A muscle-signal electrode in a prosthetic forearm has to follow the skin as the limb swells and moves. This part carries it from behind.

- Electrode: 27 mm along the forearm, 18 mm across. Its flat back is bonded to this part. Datum: the centre of that back.
- The electrode's plug stands out 5 mm from the middle of one of its ends, and is 3.6 mm wide. It moves with the electrode, and at rest lies 0.25 mm from this part, on the limb's side.
- Four fixed studs at ±19.5 mm along and ±5.5 mm across. Necks are 2.2 mm in diameter and 1.05 mm long, under 3.2 mm heads.
- The electrode stands 2.6 mm proud of the socket's wall, and the limb may press it back flush. It must return by itself.
- A screwdriver that comes through a 5 mm hole in the outer socket must reach the gain screw at the datum.
- Fitted and removed by hand, without tools.
- Sweat, skin grease, −5 to 40 °C.
- 400 a year.

The part has to be spring, hinge and fastener at once, so a flat piece of rubber does it all. Chloroprene stands sweat and grease.

It is 1 mm thick, which fills the studs' necks with 0.05 mm to spare. The holes are 2.2 mm, the size of the necks, and stretch over the 3.2 mm heads like buttonholes. At 46 × 17 mm there is 2.4 mm of rubber beyond each hole at the ends and 1.9 mm at the sides.

Between the electrode's end and the stud's centre lie 6 mm of free strap. When the limb pushes the electrode back by 2.6 mm, that length grows to √(6² + 2.6²) = 6.5 mm, a stretch of 9%. At one end the plug lifts the middle of the strap as well. From the plug's corner to the stud's centre lie √(1² + 3.7²) = 3.83 mm. The plug lifts the strap there by 2.6 − 0.25 = 2.35 mm, and that length grows to √(3.83² + 2.35²) = 4.49 mm, a stretch of about 17%. Rubber bears both all day.

A 5 mm hole in the middle lets the screwdriver through. The corners are rounded to 3 mm. At 400 a year, water-jet cutting from sheet needs no die. A laser must not cut this rubber: chloroprene contains chlorine, and gives off hydrogen chloride under the beam, which harms the lungs and corrodes the machine.

The part in build123d (millimetres):

```python
"""Electrode strap."""

from build123d import *

HUB_AF = 7
STRAP = (46, 17, 1)
STRAP_STUDS = (39, 11)
STUD_NECK_D = 2.2
GAIN_HOLE_D = 5  # a driver reaches each electrode's gain screw through the socket


def round_corners(sketch, inside, outside=0):
    """Rounds an outline's hollow corners to the radius inside, and the others to the radius outside; 0 leaves them sharp."""
    for radius, hollow in ((inside, True), (outside, False)):
        face, corners = sketch.face(), []
        for corner in face.vertices():
            at = Vector(corner)
            ways = [e % 0 if (e @ 0 - at).length < 1e-5 else -(e % 1) for e in face.edges() if min((e @ end - at).length for end in (0, 1)) < 1e-5]
            middle = ways[0] + ways[1]
            if radius and middle.length > 0.05 and face.is_inside(at + middle.normalized() * 0.05) != hollow:
                corners.append(corner)
        if corners:
            fillet(corners, radius)


def hexagon(across_flats):
    with BuildSketch() as outline:
        RegularPolygon(across_flats / 2, 6, major_radius=False)
    return outline.sketch


def block_outline(x, y, length, width, corner=0.0):
    with BuildSketch() as outline:
        with Locations((x, y)):
            Rectangle(length, width)
        round_corners(outline, 0, corner)
    return outline.sketch


STRAP_HOLES = [(0, 0, GAIN_HOLE_D), *((i * STRAP_STUDS[0] / 2, j * STRAP_STUDS[1] / 2, STUD_NECK_D) for i in (-1, 1) for j in (-1, 1))]


def strap_outline():
    return block_outline(0, 0, *STRAP[:2], 3)


outline = strap_outline()
holes = STRAP_HOLES
thickness = STRAP[2]
on_hub = False

with BuildPart() as piece:
    extrude(outline, amount=thickness)
    for x, y, d in holes:
        with Locations((x, y)):
            Hole(d / 2)
    if on_hub:
        extrude(hexagon(HUB_AF), amount=thickness, mode=Mode.SUBTRACT)

result = piece.part
```
